Inside a patrol robot's head, two supports stand on a turntable and hold a tilting pair of cameras between them, on an axis 138 above the table. Their inner faces must be 156 apart, and the table has M4 threads 101.5 from its centre, 29 to each side of the axis. One support carries a gear motor (boss 11.8, four M3 at ±14 across, 14 above and 26 below the axis), the other a 12 mm bush and an M8 sensor 29 aside and 26 below. Cameras, carrier and motor weigh about 1 kg and see jolts of 3 g, in the dry; 200 supports a year.

Both supports can be one part if each has the holes for motor, bush and sensor, so I cut all of them in every piece and bend a single L from 3 mm aluminium sheet.

The foot points outward, which leaves the whole 156 between the uprights to the cameras and lets an angled key reach its two screws, one of which lies under the sensor. The upright is 76 wide, enough for the sensor's hole 29 off the axis, and ends 22 above the axis, past the motor's upper screws.

Sideways jolts bend it most: 1 kg at 3 g is 30 N. Toward the motor its support bears all of that, since the bush holds nothing back along the axis, and 30 x 138 / 114 mm³ = 36 MPa, far below what the sheet bears. The 12 mm hole on the axis fits the motor's boss as well as the bush. Tumbling takes off the laser's edges.

The model, in build123d:

```python
"""Camera support. The origin lies on the table where the foot's flat meets the bend, 85.5 from the table's centre; x runs across the upright, y outward, z up."""

import math
from functools import cache
from build123d import *

SIDES = (1, -1)  # right, left
WALL = 3  # of the dish under the turntable
DISH_Z = 1224
TURNTABLE_T = 5
TILT_Z = 1370
BRACKET_T = 3
TILT_HOME = (29, -26)
HOME_HOLE = 8.5
CLEAR = {3: 3.4, 4: 4.5, 5: 5.5, 6: 6.6, 8: 9, 10: 10.5}
TURNTABLE_Z = DISH_Z + WALL
TABLE_TOP_Z = TURNTABLE_Z + TURNTABLE_T
Z = Vector(0, 0, 1)


def outline(corners, grow=0):
    """A face through corners (u, v) or (u, v, radius), made larger all round by grow."""
    with BuildLine() as line:
        radii = [c[2] if len(c) > 2 else 0 for c in corners]
        points, ends = [Vector(c[0], c[1]) for c in corners], []
        for before, point, after, radius in zip(points[-1:] + points, points, points[1:] + points[:1], radii):
            back, on = (before - point).normalized(), (after - point).normalized()
            run = radius / math.tan(math.radians(back.get_angle(on)) / 2)
            ends.append((point + back * run, point + on * run))
            if radius:
                TangentArc(*ends[-1], tangent=-back)
        for a, b in zip(ends, ends[1:] + ends[:1]):
            if (a[1] - b[0]).length > 1e-4:
                Line(a[1], b[0])
    face = Face(line.wire().offset_2d(grow, Kind.INTERSECTION) if grow else line.wire())
    return face if face.normal_at().Z > 0 else -face


def flange(t, a, b, angle, length, holes=()):
    """A flange on the edge a to b of a sheet that lies left of it, bent up (or down) at a radius of 1.5 t. holes: (from its middle, from the bend, d)."""
    a, b, up, radius = Vector(*a), Vector(*b), math.copysign(1, angle), 1.5 * t
    along = (b - a).normalized()
    hinge = Axis(a + Z * (t / 2 + up * (t / 2 + radius)), -along * up)
    root_face = Face(Wire.make_polygon([a, b, b + Z * t, a + Z * t]))
    leaf = Solid.extrude(root_face, along.cross(Z) * length)
    for s, out, d in holes:
        leaf = leaf.cut(Solid.make_cylinder(d / 2, t, Plane((a + b) / 2 + along * s + along.cross(Z) * out)))
    return Solid.revolve(root_face, abs(angle), hinge).fuse(leaf.rotate(hinge, abs(angle)))


TILT_MOTOR_SCREWS = [(s * 14, drop) for s in SIDES for drop in (14, -26)]
YOKE_SCREWS = [(s * 29, 16) for s in SIDES]
YOKE_RISE = TILT_Z - TABLE_TOP_Z - 2.5 * BRACKET_T
YOKE_FLANGES = [((-38, 0), (38, 0), 90, YOKE_RISE + 22, [(0, YOKE_RISE, 12), (TILT_HOME[0], YOKE_RISE + TILT_HOME[1], HOME_HOLE),
                                                       *[(s, YOKE_RISE + drop, CLEAR[3]) for s, drop in TILT_MOTOR_SCREWS]])]


@cache
def make_yoke():
    with BuildPart() as yoke:
        extrude(outline([(-38, 0), (38, 0), (38, 26, 4), (-38, 26, 4)]), amount=BRACKET_T)
        with Locations(*YOKE_SCREWS):
            Hole(CLEAR[4] / 2)
        add([flange(BRACKET_T, *bend) for bend in YOKE_FLANGES])
    return yoke.part


result = make_yoke()
```
